Wires coil round a robot's shoulder axis in an open cast housing. The housing needs a lid.

Positions are (forward, up) in mm from the shoulder axis.

- The lid lands on a flat milled face with M3 threads at (19, 53), (−46, 32), (56, −5), (−45, −40), (51, −77) and (−32, −102).
- Below, a ledge crosses the housing at −118.
- Above the axis the housing's edge is round, about 65 mm in radius. The lid should carry its curved outer shape on without a step.
- The wires coil within 40 mm of the axis and need 18 mm of room above the face.
- IP40: a 1 mm wire must not get in.
- No load but a hand leaning on it. It comes off whenever the wiring is inspected.
- It is seen in a dark measuring room, so no shine.
- Quantity: 50 a year.

At 50 a year a mould for this curved shell would hardly be used, so it is sintered in PA12, outer face up, and painted black with the castings.

The outside is taken from the housing's own curved surface, so the two run on without a step. It is cut off by three shallow facets that meet in creases. The highest stands 23 mm above the joint face. With a 2.4 mm wall that leaves 20.6 mm inside at the axis, enough for the coil.

Each of the six screws goes through a solid post of 11 mm diameter that stands on the milled face, so tightening does not bend the shell. The heads are sunk in 6.2 mm seats with 3 mm of nylon under them. At the ledge I leave a seam of 0.3 mm, which takes up the scatter of the print and stays well below the 1 mm wire.

CAD program (build123d, mm):

```python
"""Shoulder cover. x runs forward and z up from the robot's foot. The shoulder axis lies along y at z = 345, so the brief's heights are z - 345.
The joint face is at y = -75, and the cover stands out from it toward -y."""

import math
from collections import namedtuple
from functools import cache
from build123d import *

View = namedtuple("View", "u v w")
TOP = View(Vector(1, 0, 0), Vector(0, 1, 0), Vector(0, 0, 1))
SIDE = View(Vector(1, 0, 0), Vector(0, 0, 1), Vector(0, 1, 0))


def polar(radius, angle, about=(0, 0)):
    return about[0] + radius * math.cos(math.radians(angle)), about[1] + radius * math.sin(math.radians(angle))


def disc(d, about=(0, 0)):
    return [(*about, d / 2)]


J2_HEIGHT = 345
J2_AT = (0, J2_HEIGHT)
DRAFT = 1.5  # degrees; every casting draws along y
LEAD_IN = 0.5
COVER_WALL, SEAM = 2.4, 0.3
PITCH = {2.5: 0.45, 3: 0.5, 4: 0.7, 5: 0.8, 6: 1, 8: 1.25, 10: 1.5, 12: 1.75, 20: 1.5}
TAP_DRILL = {2.5: 2.05, 3: 2.5, 4: 3.3, 5: 4.2, 6: 5, 8: 6.8, 10: 8.5, 12: 10.2, 20: 18.5}
CLEARANCE = {2.5: 2.9, 3: 3.4, 4: 4.5, 5: 5.5, 6: 6.6, 8: 9}
COUNTERBORE = {3: 6.5, 4: 8, 5: 9.5, 6: 11, 8: 14.5}
SHOULDER_ROWS = [(178, -87.5, 87.5, 87.5, 87.5, 2, 2), (196, -87, 87.5, 88, 88, 2, 2), (209, -69, 87.5, 88, 89, 2.7, 2), (222, -53, 87, 88, 90, 3.6, 2), (238, -47, 86, 89, 91, 4, 2.1),
                 (254, -46, 80, 89, 92, 4, 2.5), (270, -47, 74, 90, 94, 4, 3.1), (295, -54, 72, 91, 96, 4.6, 4.2), (322, -65, 70, 92, 98, 6.4, 6.2), (J2_HEIGHT, -68, 68, 92, 99, 8, 8)]
SHOULDER_COVER_FACE = -75
SHOULDER_COVER_SCREWS = [(19, 398), (-46, 377), (56, 340), (-45, 305), (51, 268), (-32, 243)]
SHOULDER_COVER_FOOT, SHOULDER_COVER_CROWN = 227, -98
SHOULDER_COVER_FACETS = [((0, 365), 99, 6), (J2_AT, 99, 0), ((0, 324), 279, 5.5)]  # a point on the crease, the way and the angle in which the cover falls from it


def spot(view, u, v, level):
    return view.u * u + view.v * v + view.w * level


def outline(view, circles, level, inset=0.0):
    """The closed wire round the circles, moved inward by the inset."""
    circles = [(u, v, r - inset) for u, v, r in circles]
    if len(circles) == 1:
        return Wire.make_circle(circles[0][2], Plane(spot(view, *circles[0][:2], level), x_dir=view.u * 0.6 + view.v * 0.8, z_dir=view.w))
    normals = [math.atan2(b[1] - a[1], b[0] - a[0]) - math.acos((a[2] - b[2]) / math.dist(a[:2], b[:2])) for a, b in zip(circles, circles[1:] + circles[:1])]
    on = lambda c, angle: spot(view, c[0] + c[2] * math.cos(angle), c[1] + c[2] * math.sin(angle), level)
    edges = []
    for k, c in enumerate(circles):
        start, end = normals[k - 1], normals[k]
        turn = (end - start) % math.tau if c[2] > 0 else -((start - end) % math.tau)
        edges += [Edge.make_three_point_arc(on(c, start), on(c, start + turn / 2), on(c, end)), Edge.make_line(on(c, end), on(circles[(k + 1) % len(circles)], end))]
    return Wire(edges)


def prism(view, circles, start, end, inset=0.0):
    return Solid.extrude(Face(outline(view, circles, start, inset)), view.w * (end - start))


def rods(view, spots, d, start, end):
    return [prism(view, disc(d, s), start, end) for s in spots]


def block(x=(-999, 999), y=(-999, 999), z=(-999, 999)):
    return Solid.make_box(*(max(s) - min(s) for s in (x, y, z)), Plane((min(x), min(y), min(z))))


def quarter(origin, across, size, side, fullness):
    """A quarter of a link's section, from the parting to the middle of its side; it leans in by the draft."""
    lean, points = math.copysign(math.tan(math.radians(DRAFT)) * abs(side), size), []
    for k in range(11):
        c, s = math.cos(k * math.pi / 20), math.sin(k * math.pi / 20)
        reach = (abs(c) ** fullness + s ** fullness) ** (-1 / fullness)
        points.append(origin + across * ((size - lean * min(fullness - 2, 1) * s * reach) * c * reach) + Vector(0, side * s * reach, 0))
    ways = [(Vector(0, side, 0) - across * lean * min(fullness - 2, 1)) * (math.pi / 20), across * (-size * math.pi / 20)]
    return Edge.make_spline(points, ways, parameters=list(range(11)), scale=False)


def evenly(rows, count):
    """Rows at even steps, on curves that pass through the given ones without overshoot and run out level at both ends."""
    rates = [[(v - u) / (b[0] - a[0]) for u, v in zip(a, b)] for a, b in zip(rows, rows[1:])]
    level = [1] + [0] * (len(rows[0]) - 1)
    slopes = [level, *([2 * p * q / (p + q) if p * q > 0 else 0 for p, q in zip(a, b)] for a, b in zip(rates, rates[1:])), level]
    out = []
    for i in range(count):
        s = rows[0][0] + (rows[-1][0] - rows[0][0]) * i / (count - 1)
        k = max(j for j in range(len(rows) - 1) if rows[j][0] <= s)
        h = rows[k + 1][0] - rows[k][0]
        t = (s - rows[k][0]) / h
        out.append([(1 + 2 * t) * (1 - t) ** 2 * a + t * (1 - t) ** 2 * h * p + t * t * (3 - 2 * t) * b + t * t * (t - 1) * h * q for a, b, p, q in zip(rows[k], rows[k + 1], slopes[k], slopes[k + 1])])
    return out


def sculpted(rows, along, across, head, wall=0.0, count=8):
    """A smooth link lofted through its rows. The section at the head (0 or -1) is swung about the joint's axis to close it. With a wall: the room inside."""
    sections = []
    for s, low, high, left, right, n_low, n_high in evenly(rows, count):
        sections.append([quarter(along * s, across, size, side, n) for size, n in ((high - wall, n_high), (low + wall, n_low)) for side in (left - wall, wall - right)])
    trunk = Solid.make_loft([Wire([q[0], q[2], q[3], q[1]]) for q in sections])
    axis = Axis(along * rows[head][0], across.cross(along) * (1 if head else -1))
    crown = [Face.revolve(edge, 180, axis) for edge in sections[head][:2]]
    joint = trunk.faces().sort_by(Axis((0, 0, 0), along))[head]
    return Solid(Shell([*(f for f in trunk.faces() if not f.is_same(joint)), *crown])).fix()


Pocket = namedtuple("Pocket", "name view circles top floor island", defaults=[None])
Seat = namedtuple("Seat", "name view about d top floor lead_in", defaults=[LEAD_IN])  # bored H7, with a lead-in at its top
Holes = namedtuple("Holes", "name kind view spots d top floor")  # kind: drill, sink (flat bottom), ream, blind ream (right to the bottom) or tap
BackFace = namedtuple("BackFace", "name view d hole floor top")  # faced from behind, through the hole
SideFace = namedtuple("SideFace", "name view spots d floor top")  # faced from behind by a disc cutter that comes in from the side
Groove = namedtuple("Groove", "name view about radius wide angles top floor")  # an arc in which a stop runs; the middles of its round ends lie at these angles
Bevel = namedtuple("Bevel", "name view d top floor")  # a lead-in on the end of a round land


def groove_outline(cut, inset=0.0):
    r, (start, end) = cut.wide / 2 - inset, sorted(cut.angles)
    at = lambda angle, turn: spot(cut.view, *polar(r, angle + turn, polar(cut.radius, angle, cut.about)), cut.floor)
    sides = [[at(angle, turn) for angle in (start, (start + end) / 2, end)] for turn in (0, 180)]
    ends = [[at(angle, turn) for turn in (0, way, 180)] for angle, way in ((start, -90), (end, 90))]
    return Wire([Edge.make_three_point_arc(*points) for points in (sides[0], ends[1], sides[1][::-1], ends[0][::-1])])


def drilled(holes):
    """The drill that goes before a tap or reamer: its diameter and the level where its full diameter ends."""
    down = math.copysign(1, holes.floor - holes.top)
    if holes.kind == "tap":
        return TAP_DRILL[holes.d], holes.floor + down * 2 * PITCH[holes.d]
    return (round(holes.d - 0.2, 1), holes.floor + down) if holes.kind == "ream" else (holes.d, holes.floor)


def removed(cut):
    """The solids that a feature takes away."""
    up = math.copysign(1, cut.top - cut.floor)
    if isinstance(cut, Pocket):
        room = prism(cut.view, cut.circles, cut.top, cut.floor)
        return [room - prism(cut.view, cut.island, cut.top + up, cut.floor - up) if cut.island else room]
    if isinstance(cut, BackFace):
        return [prism(cut.view, disc(cut.d), cut.top, cut.floor)]
    if isinstance(cut, SideFace):
        return rods(cut.view, cut.spots, cut.d, cut.top, cut.floor)
    if isinstance(cut, Groove):
        return [Solid.extrude(Face(groove_outline(cut)), cut.view.w * (cut.top - cut.floor))]
    r = cut.d / 2
    if isinstance(cut, Bevel):
        corners = [(r - abs(cut.top - cut.floor) - 0.2, cut.top + up * 0.2), (r + 0.2, cut.top + up * 0.2), (r + 0.2, cut.floor - up * 0.2)]
        return [Solid.revolve(Face(Wire.make_polygon([spot(cut.view, *polar(r, 53), h) for r, h in corners])), 360, Axis((0, 0, 0), cut.view.w))]
    if isinstance(cut, Seat):
        spots, steps = [cut.about], [(r + cut.lead_in, cut.top), (r, cut.top - up * cut.lead_in), (r, cut.floor), (0, cut.floor)]
    elif cut.kind == "sink":
        spots, steps = cut.spots, [(r, cut.top), (r, cut.floor), (0, cut.floor)]
    else:
        d, end = drilled(cut)
        spots, steps = cut.spots, [(r, cut.top), (r, cut.floor), (d / 2, cut.floor), (d / 2, end), (0, end - up * d / 2 * math.tan(math.radians(20)))]
    sections = [(s, Face(Wire.make_polygon([spot(cut.view, *polar(r, 53, s), h) for r, h in dict.fromkeys([(0, cut.top), *steps])]))) for s in spots]
    return [Solid.revolve(section, 360, Axis(spot(cut.view, *s, 0), cut.view.w)) for s, section in sections]


def machine(cuts):
    """Cuts the features out of the part that is being built."""
    for cut in cuts:
        add(removed(cut), mode=Mode.SUBTRACT, clean=False)


def core_out(rooms):
    for room in rooms:
        add(room, mode=Mode.SUBTRACT, clean=False)


@cache
def shoulder_skin(wall=0.0):
    return sculpted(SHOULDER_ROWS, TOP.w, TOP.u, -1, wall, 22)


COVER_GRIP = 3  # under the head of each M3 cover screw


def cover_holes(view, spots, face, way):
    return [Holes("screw holes", "drill", view, spots, CLEARANCE[3], face + way * 9, face - way), Holes("screw seats", "sink", view, spots, COUNTERBORE[3] - 0.3, face + way * 40, face + way * COVER_GRIP)]


def facets(creases, crown, inset):
    """Cuts flats on the cover that is being built, which meet in its creases."""
    for at, way, fall in creases:
        facet = Plane(spot(SIDE, *at, crown), z_dir=spot(SIDE, *polar(math.tan(math.radians(fall)), way), math.copysign(1, crown)))
        split(bisect_by=facet.offset(-inset), keep=Keep.BOTTOM)


def pillow(inset, face):
    with BuildPart() as body:
        add(shoulder_skin(inset))
        add(block(y=(face, -120), z=(SHOULDER_COVER_FOOT + SEAM + inset, 500)), mode=Mode.INTERSECT)
        facets(SHOULDER_COVER_FACETS, SHOULDER_COVER_CROWN, inset)
    return body.part
room = pillow(COVER_WALL, -60) - rods(SIDE, SHOULDER_COVER_SCREWS, 11, -50, -120)
with BuildPart() as cover:
    add(pillow(0.0, SHOULDER_COVER_FACE))
    core_out([room])
    machine(cover_holes(SIDE, SHOULDER_COVER_SCREWS, SHOULDER_COVER_FACE, -1))

result = cover.part
```
